Design the vessel of a one-litre laboratory boiling flask, 20,000 a year, for a glassworks with one blowing mould and two glass lathes. Heights are from the lowest point. It sits in a mantle made for a 131 mm sphere and ends at a mouth 210 mm up. There it takes a tapered glass cone, 29.2 mm across at the mouth plane and 26.0 mm across 32 mm lower, which must seal by the taper alone. A spring clip hooks under a rim 41.5 mm across at about 203 mm, over a 34 mm body, and a padded clamp with 15 mm tall pads grips around 160 mm.

It must hold a litre below the neck, show its contents, drain when inverted and weigh under 300 g. Expect full vacuum, which also pulls the cone in with 67 N, temperatures from -80 to 250 °C with quick changes, solvents and acids.

Quick temperature changes and a view of the contents point to borosilicate glass 3.3, in a thin, even wall. At 1.8 mm the vessel weighs about 250 g, and vacuum puts about 3.8 N/mm² on the shoulder's bend; the step above it is to be tested.

The sphere runs into a tangent 45 degree cone and a 40 mm neck through a 30 mm radius. That keeps the wall constant, drains well and leaves 21.7 mm of straight neck for the clamp.

The joint needs more glass than blowing leaves there. So bulb and neck are blown in the mould, and a socket of heavy tube, 2.3 to 2.8 mm thick when finished, is fused on at 178 mm. The whole is annealed, and only then is the bore ground, since heat would spoil a finished taper. Below the taper the bore opens to 36.4 mm, so nothing but the taper stops the cone.

The clip's rim is a solid bead, bevelled on top to trim the thickest section, which governs the anneal.

The part in CadQuery (millimetres):

```python
"""Body."""

from math import cos, radians, sin, tan
import cadquery as cq

HEIGHT = 210
WALL = 1.8  # of bulb and neck
BULB_D = 131
SHOULDER_ANGLE = 45  # from the axis
BLEND_R = 30  # shoulder into neck
NECK_D = 40
STEP_H = 3
STEP_R = 5
WAIST_D = 30.6  # at the small end of the bore
WAIST_R = 2
MOUTH_D = 29.2  # ground to a taper plug gauge
GROUND_L = 32
TAPER = 1 / 10  # on the diameter
LEAD_IN = 0.5  # chamfer at the mouth
RUN_OUT = 1  # under the small end, where the bore opens into the neck
THROAT_R = 1.8
COLLAR_D = 34  # under the bead
COLLAR_R = 2.5
BEAD_D = 41.5  # takes a size 29 joint clip
BEAD_H = 7
BEAD_BEVEL = 4
BEAD_R = 1.2
LEDGE_DROP = 1  # of the bead's underside, from its edge to the collar
BULB_R = BULB_D / 2
NECK_R = NECK_D / 2
SLANT = radians(SHOULDER_ANGLE)
WAIST_Z = HEIGHT - GROUND_L  # the socket is fused on here, before the flask is annealed and ground
THROAT_Z = WAIST_Z - RUN_OUT


def bore_r(z):
    return (MOUTH_D - TAPER * (HEIGHT - z)) / 2


def bulb_arc(r):
    """Bottom, equator and shoulder of a sphere about the bulb's centre."""
    return [(0, BULB_R - r), (r, BULB_R), (r * cos(SLANT), BULB_R + r * sin(SLANT))]


def neck_foot(shoulder, r):
    """Where the cone from the shoulder meets a neck of radius r."""
    return r, shoulder[1] + (shoulder[0] - r) / tan(SLANT)


def fillet_ends(before, corner, after, radius):
    """Where a fillet touches the two lines that meet at the corner."""
    corner = cq.Vector(*corner)
    back = (cq.Vector(*before) - corner).normalized()
    ahead = (cq.Vector(*after) - corner).normalized()
    setback = radius / tan(back.getAngle(ahead) / 2)
    start, end = corner + back * setback, corner + ahead * setback
    return (start.x, start.y), (end.x, end.y)


BULB_OUTSIDE = bulb_arc(BULB_R)
BULB_INSIDE = bulb_arc(BULB_R - WALL)
NECK_OUTSIDE = [
    (*neck_foot(BULB_OUTSIDE[-1], NECK_R), BLEND_R),
    (NECK_R, WAIST_Z - STEP_H, STEP_R),
    (WAIST_D / 2, WAIST_Z, WAIST_R),
]
NECK_INSIDE = [
    (*neck_foot(BULB_INSIDE[-1], NECK_R - WALL), BLEND_R + WALL),
    (NECK_R - WALL, THROAT_Z - STEP_H, STEP_R - WALL),
    (bore_r(THROAT_Z), THROAT_Z, THROAT_R),
]
SOCKET_OUTSIDE = [
    (COLLAR_D / 2, HEIGHT - BEAD_H - LEDGE_DROP, COLLAR_R),
    (BEAD_D / 2, HEIGHT - BEAD_H, BEAD_R),
    (BEAD_D / 2, HEIGHT - BEAD_BEVEL, BEAD_R),
    (BEAD_D / 2 - BEAD_BEVEL, HEIGHT, BEAD_R),
]
SOCKET_INSIDE = [
    (bore_r(HEIGHT - LEAD_IN), HEIGHT - LEAD_IN),
    (MOUTH_D / 2 + LEAD_IN, HEIGHT),
]

corners = NECK_OUTSIDE + SOCKET_OUTSIDE + SOCKET_INSIDE[::-1] + NECK_INSIDE[::-1]
path = [BULB_OUTSIDE[-1], *corners, BULB_INSIDE[-1]]

section = cq.Workplane("XZ").moveTo(*BULB_OUTSIDE[0]).threePointArc(*BULB_OUTSIDE[1:])
for before, corner, after in zip(path, path[1:], path[2:]):
    if len(corner) == 3:
        start, end = fillet_ends(before[:2], corner[:2], after[:2], corner[2])
        section = section.lineTo(*start).tangentArcPoint(end, relative=False)
    else:
        section = section.lineTo(*corner)
section = (
    section.lineTo(*BULB_INSIDE[-1])
    .threePointArc(BULB_INSIDE[1], BULB_INSIDE[0])
    .close()
)

result = section.revolve(360, (0, 0, 0), (0, 1, 0))
```
